A small research helicopter stands on an open instrument cage, 200 mm high. This part is the cage's front left corner. Datum: the corner's lower outer point, with x aft, y inboard and z up.

- Two side rails lie flat against the plane y = 1.5. They have 3.1 mm holes at x = 11, z = 11 and 189.
- Three cross rails lie flat against the plane x = 1.5. They have 3.1 mm holes at y = 14, z = 11, 141 and 189.
- The rails are aluminium, 1.5 mm thick.
- An instrument box on soft mounts fills the space beyond x = 23, y = 5.
- A hard landing puts 150 N down through the corner.
- It is used outdoors in dry weather, with some fuel oil.
- Two are needed a year.

Two rail faces at right angles call for an angle section, so I saw the post from 20 x 20 x 1.5 aluminium angle, 200 mm long. The 1.5 mm wall fills the gap between the rails and the corner's outer planes. The 20 mm leg ends 3 mm short of the box.

Five holes of 3.1 mm take 3 mm rivets: two through one leg and three through the other, drilled in a jig so that they meet the rails. The row at 14 mm still has 6 mm to the leg's edge, two rivet diameters.

Strength is no issue. The section has 58 mm², so 150 N gives 2.6 MPa. If one rivet took the whole load, it would press on its hole with 150 / (3 × 1.5) = 33 MPa.

6063-T6 is sold in this section and needs no coating in dry weather.

The model, in build123d:

```python
"""Front left post."""

import math
from build123d import *

CAGE_Z0 = 68
CAGE_Z1 = 268
ANGLE, ANGLE_T = 20, 1.5
RIVET_IN = 11  # from the cage's corner to a rivet
MID_RAIL_Z = 220
CUT = Mode.SUBTRACT
X, Y, Z = Vector(1, 0, 0), Vector(0, 1, 0), Vector(0, 0, 1)


def across(axis, level):
    """The sketch plane square to an axis; its coordinates are the other two, in the order x, y, z."""
    return {"X": Plane.YZ.offset(level), "Y": Plane.XZ.offset(-level), "Z": Plane.XY.offset(level)}[axis]


def outline(corners, r=0):
    """A face through corners (u, v) or (u, v, radius)."""
    points, ends = [Vector(*c[:2]) for c in corners], []
    for k, c in enumerate(corners):
        here, a, b = points[k], points[k - 1] - points[k], points[(k + 1) % len(points)] - points[k]
        half = math.radians(a.get_angle(b)) / 2
        back = min((c[2] if len(c) > 2 else r) / math.tan(half), 0.49 * a.length, 0.49 * b.length)
        a, b = a.normalized(), b.normalized()
        ends.append((here + a * back, here + (a + b).normalized() * back * (1 - math.sin(half)) / math.cos(half), here + b * back) if back > 1e-4 else (here,))
    edges = []
    for k, arc in enumerate(ends):
        if len(arc) == 3:
            edges.append(Edge.make_three_point_arc(*arc))
        edges.append(Edge.make_line(arc[-1], ends[(k + 1) % len(ends)][0]))
    return Face(Wire(edges))


def pad(axis, sketch, start, end, mode=Mode.ADD):
    """Extrudes a sketch, or several, along an axis from start to end."""
    faces = [across(axis, min(start, end)) * f for f in (sketch if isinstance(sketch, list) else [sketch])]
    extrude(faces, abs(end - start), dir={"X": X, "Y": Y, "Z": Z}[axis], mode=mode)


def boss(axis, centres, d, start, end, mode=Mode.ADD):
    pad(axis, [Face(Wire.make_circle(d / 2, Plane((*c, 0)))) for c in (centres if isinstance(centres, list) else [centres])], start, end, mode)


def hole(axis, centres, d, start, end):
    boss(axis, centres, d, start, end, CUT)


def angle(u, v, legs, t=ANGLE_T):
    """An angle's section with its heel at (u, v) and signed legs."""
    a, b = math.copysign(t, legs[0]), math.copysign(t, legs[1])
    return outline([(u, v), (u + legs[0], v), (u + legs[0], v + b), (u + a, v + b), (u + a, v + legs[1]), (u, v + legs[1])])


front = 1

high = CAGE_Z1 - CAGE_Z0
with BuildPart() as post:
    pad("Z", angle(0, 0, (ANGLE, ANGLE)), 0, high)
    hole("Y", [(RIVET_IN, z) for z in (RIVET_IN, high - RIVET_IN)], 3.1, 0, ANGLE_T)
    hole("X", [(RIVET_IN + 3, z) for z in (RIVET_IN, high - RIVET_IN)], 3.1, 0, ANGLE_T)
    if front:
        hole("X", (RIVET_IN + 3, high / 2 + front * (MID_RAIL_Z - RIVET_IN - (CAGE_Z0 + CAGE_Z1) / 2)), 3.1, 0, ANGLE_T)

result = post.part
```
